- Carries 3 kg of electronics over a robot's batteries; wired on the bench, then lowered in.
- Datum: hull middle, x forward, y left, in mm.
- Four rubber mounts, M6, at x −70 and 245, y ±70. Their tops stand 30 above the batteries, whose poles, at y ±20, rise 12.
- Clamp screws at x −152 and 327, heads 10 wide, stay reachable. Width free to y ±136.
- M4 threads in the units' bases: x −127, −93 at y ±32; −129, −91 at −94; −129, −85 at 90; −128, −92 at 65 and −68; 135, 205 at −88; −20, 60 at −62; 140, 200 at 86; 145, 285 at ±45.
- Circuit board on 8 mm spacers, M3: x −45, 75 at y −5, 95.
- Shocks of 10 g. Dry. 24 a year.

Many small units and few mounts suggest a single sheet with holes. I use 3 mm 5052-H32, laser cut, with both long edges folded down by 22 mm overall.

Strength isn't the problem: 300 N in a 10 g shock puts only some 35 MPa into the flat sheet. It would flutter, though. The folds make it about thirty times as stiff along its length. They point down, so the top stays open for wiring, and end 11 mm above the batteries. The poles rise higher than that, but stand far inside the folds, under the flat sheet.

The sheet is 456 × 230 mm. It ends 6.5 mm short of the clamp screws' heads at both ends, and holds every unit within its edges.

The units' bases are threaded, so their 22 holes are plain, 4.5 mm, and the screws come from below on the bench. The board's four holes are tapped M3 in the sheet, six turns, because its screws come from above. The mounts have 6.6 mm holes. It stays dry, so it gets no coating.

The part in build123d (millimetres):

```python
"""Tray. x and y run from the brief's datum; z = 0 is the top of the sheet, 33 above the batteries."""

from build123d import *

CLEAR = {3: 3.4, 4: 4.5, 5: 5.5, 6: 6.6, 8: 9}
BATTERY_Y = 70
BAY_X = 87.5
MOUNT_X = (-70, 245)
TRAY, TRAY_T, TRAY_LIP = (456, 230), 3, 22
CONTACTORS = [((-110, y), (50, 44, 58), (34, 0), 4) for y in (-32, 32)]
FUSE = ((-107, 90), (64, 26, 26), (44, 0), 4)
BRANCH_FUSES = [((-110, y), (56, 20, 22), (36, 0), 4) for y in (65, -68)]  # charge socket, converter
PRECHARGE = ((-110, -94), (50, 26, 16), (38, 0), 4)
FUSE_BLOCK = ((170, -88), (96, 40, 28), (70, 0), 4)
RADIO = ((20, -62), (100, 70, 30), (80, 0), 4)
RECEIVER = ((170, 86), (80, 30, 22), (60, 0), 4)
COMPUTER = ((215, 0), (170, 116, 55), (140, 90), 4)
STOP_BOARD_AT = (15, 45)
STOP_BOARD_HOLES = (120, 100)


def grid_of(pitch, centre=(0, 0)):
    return sorted({(centre[0] + i * pitch[0] / 2, centre[1] + j * pitch[1] / 2) for i in (-1, 1) for j in (-1, 1)})


def rounded(corners):
    """A polygon of (x, y, corner radius)."""
    with BuildSketch() as outline:
        Polygon(*[corner[:2] for corner in corners], align=None)
        for x, y, radius in corners:
            if radius:
                fillet(outline.vertices().sort_by_distance((x, y, 0))[0], radius)
    return outline.sketch


def folded(points, t, inner=None):
    """The section of a sheet that lies to the left of the points; the inner bend radius is its thickness, if none is given."""
    inner = inner or t
    ways = [(Vector(b) - Vector(a)).normalized() for a, b in zip(points, points[1:])]
    near, far = [], []
    for point, before, after in zip(points, ways[:1] + ways, ways + ways[-1:]):
        other = Vector(point) + Vector(0, 0, 1).cross(before + after) * (t / (1 + before.dot(after)))
        turn = before.cross(after).Z
        radii = (0, 0) if abs(turn) < 1e-9 else (inner + t, inner) if turn > 0 else (inner, inner + t)
        near.append((*point, radii[0]))
        far.append((other.X, other.Y, radii[1]))
    return rounded(near + far[::-1])


def drilled(d, spots, plane=Plane.XY):
    """Through holes square to a plane."""
    with Locations(*[plane.location * Pos(*spot) for spot in spots]):
        Cylinder(d / 2, 4000, mode=Mode.SUBTRACT)


def base_screws(unit):
    return grid_of(unit[2], unit[0])


MOUNTS = [(x, y) for x in MOUNT_X for y in (-BATTERY_Y, BATTERY_Y)]
TRAY_UNITS = [*CONTACTORS, PRECHARGE, FUSE, *BRANCH_FUSES, FUSE_BLOCK, RADIO, RECEIVER, COMPUTER]
TRAY_SCREWS = [spot for unit in TRAY_UNITS for spot in base_screws(unit)]
STOP_BOARD_SCREWS = grid_of(STOP_BOARD_HOLES, STOP_BOARD_AT)

half = TRAY[1] / 2
with BuildPart() as tray:
    section = folded([(half, -TRAY_LIP), (half, 0), (-half, 0), (-half, -TRAY_LIP)], TRAY_T)
    extrude(Plane.YZ.offset(BAY_X) * section, TRAY[0] / 2, both=True)
    drilled(CLEAR[6], MOUNTS)
    drilled(CLEAR[4], TRAY_SCREWS)
    drilled(3, STOP_BOARD_SCREWS)

result = tray.part
```
